Cables pass up the middle of a robot's oil-filled swing gearbox. This part keeps the oil away from them and carries the gearbox's centre gear. Heights run upward from the underside of the base's floor, to which the part is fixed.

- Floor: 30 mm thick, 140 mm bore, six M8 threads underneath on a 166 mm circle. The reducer's 140 mm bore continues above it.
- Centre gear: two ball bearings, 120 mm bore and 16 mm wide, at 187 to 203 and 250 to 266. It turns at about 700 rpm and may push sideways with 2.4 kN if only one motor drives.
- The turret's shaft seal, for a 120 mm shaft, runs at 293 to 305.
- The cable bundle is 90 mm across and needs soft edges at both ends.
- It must go in from below. 300 a year.

One stepped tube can be cable duct, bearing journal and oil barrier. I cast it in ductile iron with its bore and then turn it. From solid bar, a 190 mm flange and a 106 mm bore would send most of the metal to chips.

The diameters fall from bottom to top, so it slides in from below: a 190 × 10 mm flange, a 139.9 mm pilot, 128 mm, then 119.97 mm for bearings and seal. The 128 mm step is the lower bearing's shoulder. A groove above the upper bearing takes a circlip. The inner rings stand still under the load, so a sliding fit is enough.

An O-ring groove 40 mm above the mounting face seals in the reducer's bore, before oil can reach the floor joint. The wall is 7 mm at the bearings and 5 mm under the circlip groove. The 106 mm bore leaves room for the bundle and an edge grommet at each end.

The top has a lead-in for the turret's seal. The seal's free lip is some 2.5 mm smaller than the shaft, and a 0.5 mm chamfer alone would leave the tube's end at 119 mm, so the lip would catch there and fold. So the last 7.5 mm are turned to a smooth taper, 20 degrees to the axis, down to 114.5 mm at the end. That stays above the lip's track and leaves about 4 mm of wall.

The part in CadQuery (millimetres):

```python
"""Cable tube. The flange bears on the floor's underside at z = 140, so z is the brief's height plus 140."""

import cadquery as cq

CLEARANCE = {8: 9}
WIDE_SLIP = 0.1  # off a turned spigot of more than 100; seats are H7, and the spigots of bought reducers and motors h7
EDGE = 0.5
CASE_CORD = 3
SWING_HOLLOW = 140
BASE_FLOOR = 170
BASE_FLOOR_T = 30
TUBE_FOOT, TUBE_PCD = 190, 166
DECK = 445
TUBE_D = 120
TUBE_BORE = 106
SHOULDER_D, SHOULDER_Z = 128, 327
SUN_TOP = 406
TUBE_Z = BASE_FLOOR - BASE_FLOOR_T
TUBE_START, TUBE_END = TUBE_Z - 10, DECK + 4
TUBE_SEAT, TUBE_PILOT, TUBE_RING_Z, TUBE_CLIP = TUBE_D - 0.03, SWING_HOLLOW - WIDE_SLIP, BASE_FLOOR + 10, (116, 132, 4)  # the last: groove, outside, thickness
TAPER_D, TAPER_L = 114.5, 7.5  # the lead-in for the turret's seal, turned smooth: its diameter at the tube's end, its length

# an O-ring is squeezed by a fifth in its groove
groove_r = TUBE_PILOT / 2 - 0.8 * CASE_CORD
groove_z = (TUBE_RING_Z - 0.7 * CASE_CORD, TUBE_RING_Z + 0.7 * CASE_CORD)
clip_z = SUN_TOP + TUBE_CLIP[2] + 0.15
foot_r, pilot_r, shoulder_r = TUBE_FOOT / 2, TUBE_PILOT / 2, SHOULDER_D / 2
seat_r, clip_r, bore_r = TUBE_SEAT / 2, TUBE_CLIP[0] / 2, TUBE_BORE / 2

# (radius, z); outer corners are chamfered
profile = [
    # flange
    (foot_r - EDGE, TUBE_START),
    (foot_r, TUBE_START + EDGE),
    (foot_r, TUBE_Z - EDGE),
    (foot_r - EDGE, TUBE_Z),
    # pilot with its O-ring groove
    (pilot_r, TUBE_Z),
    (pilot_r, groove_z[0] - EDGE),
    (pilot_r - EDGE, groove_z[0]),
    (groove_r, groove_z[0]),
    (groove_r, groove_z[1]),
    (pilot_r - EDGE, groove_z[1]),
    (pilot_r, groove_z[1] + EDGE),
    (pilot_r, BASE_FLOOR + 20 - EDGE),
    (pilot_r - EDGE, BASE_FLOOR + 20),
    # shoulder
    (shoulder_r, BASE_FLOOR + 20),
    (shoulder_r, SHOULDER_Z - EDGE),
    (shoulder_r - EDGE, SHOULDER_Z),
    # seat with its clip groove
    (seat_r, SHOULDER_Z),
    (seat_r, SUN_TOP - EDGE),
    (seat_r - EDGE, SUN_TOP),
    (clip_r, SUN_TOP),
    (clip_r, clip_z),
    (seat_r - EDGE, clip_z),
    (seat_r, clip_z + EDGE),
    (seat_r, TUBE_END - TAPER_L),
    (TAPER_D / 2, TUBE_END),
    # bore
    (bore_r + EDGE, TUBE_END),
    (bore_r, TUBE_END - EDGE),
    (bore_r, TUBE_START + EDGE),
    (bore_r + EDGE, TUBE_START),
]

tube = cq.Workplane("XZ").polyline(profile).close().revolve(360, (0, 0, 0), (0, 1, 0))

# through holes for the flange's screws
holes = (
    cq.Workplane("XY", origin=(0, 0, TUBE_START))
    .polarArray(TUBE_PCD / 2, 0, 360, 6)
    .circle(CLEARANCE[8] / 2)
    .extrude(TUBE_Z - TUBE_START)
)

result = tube.cut(holes)
```
